Background: the free side of a robot joint turns on a fixed ring, and this bearing sits between ring and turning disc. Heights are measured from the joint's cover.
- Ring: stainless steel, 7.95 mm across, with a grease groove from 1.25 to 2.35 mm.
- Ring's flange: 10 mm across, underside at 3.4 mm.
- Steel washer on the cover: 8 × 10 mm, top at 0.2 mm.
- Disc: aluminium, bore 9.6 mm from 1.0 to 3.2 mm, then a wider recess. A 0.3 mm lead-in opens the bore to 10.2 mm at the disc's back. The disc's screw holes lie outside a circle of 11 mm. Aluminium must not rub on steel.
- The disc may float 0.2 mm along the axis in all.
- Load: 40 N sideways, up to 70 rpm, back and forth.
- Dry indoor use, greased at assembly; 1,500 joints a year with one bearing each.

Between washer and ring flange there is 3.2 mm. Taking off 0.2 mm of float leaves a bearing 3.0 mm long.

It is split by the disc's back face: a flange 0.7 mm thick below it and a body 2.3 mm long above. The body ends 0.1 mm beyond the disc's bore, so bronze meets steel at both ends and the aluminium touches neither.

The bore is 8 mm, with 0.05 mm of play on the ring before pressing. Away from the grease groove about 1.8 mm of length carries the load: 40 N / (8 × 1.8 mm) = 2.8 MPa if evenly spread, which is light for phosphor bronze.

The outside is 9.62 mm, a 0.02 mm press in the disc, and the wall is 0.8 mm. The flange is 10.8 mm across: beyond the 10.2 mm lead-in it stops on a ledge 0.3 mm wide, and it stays 0.1 mm clear of the screw holes. At 10.4 mm the ledge would be only 0.1 mm wide, and deburring can take that away. Bore and outside are turned and reamed in one holding, then the flange is faced.

CAD program (OpenSCAD, mm):

```openscad
// Idler bush. z = 0 is the disc's back face, 1 mm above the cover, and +Z points down to the cover.

$fn = 96;

BUSH_GRIP = 0.02;
HORN_GAP = 1;
IDLER_T = 3;
IDLER_BORE = 8;
IDLER_SEAT_D = 9.6;
IDLER_FLOAT = 0.1;
RING_FLANGE = 0.6;
WASHER_T = 0.2;
// The flange reaches 0.3 beyond the lead-in of the disc's bore, and stays 0.1 clear of the screw holes
IDLER_FLANGE_D = 10.8;
IDLER_LENGTH = IDLER_T - RING_FLANGE - IDLER_FLOAT;
IDLER_COLLAR = HORN_GAP - WASHER_T - IDLER_FLOAT;

module make_bush(bore, outside, flange, length, collar) {
    r = bore / 2;
    seat_d = outside + BUSH_GRIP;
    // Half section (radius, z) of a turned piece.
    rotate_extrude()
        polygon([
            [r, -length],
            [(seat_d - 0.3) / 2, -length],
            [seat_d / 2, 0.15 - length],
            [seat_d / 2, 0],
            [flange / 2, 0],
            [flange / 2, collar],
            [r + 0.1, collar],
            [r, collar - 0.1]
        ]);
}

make_bush(IDLER_BORE, IDLER_SEAT_D, IDLER_FLANGE_D, IDLER_LENGTH, IDLER_COLLAR);
```
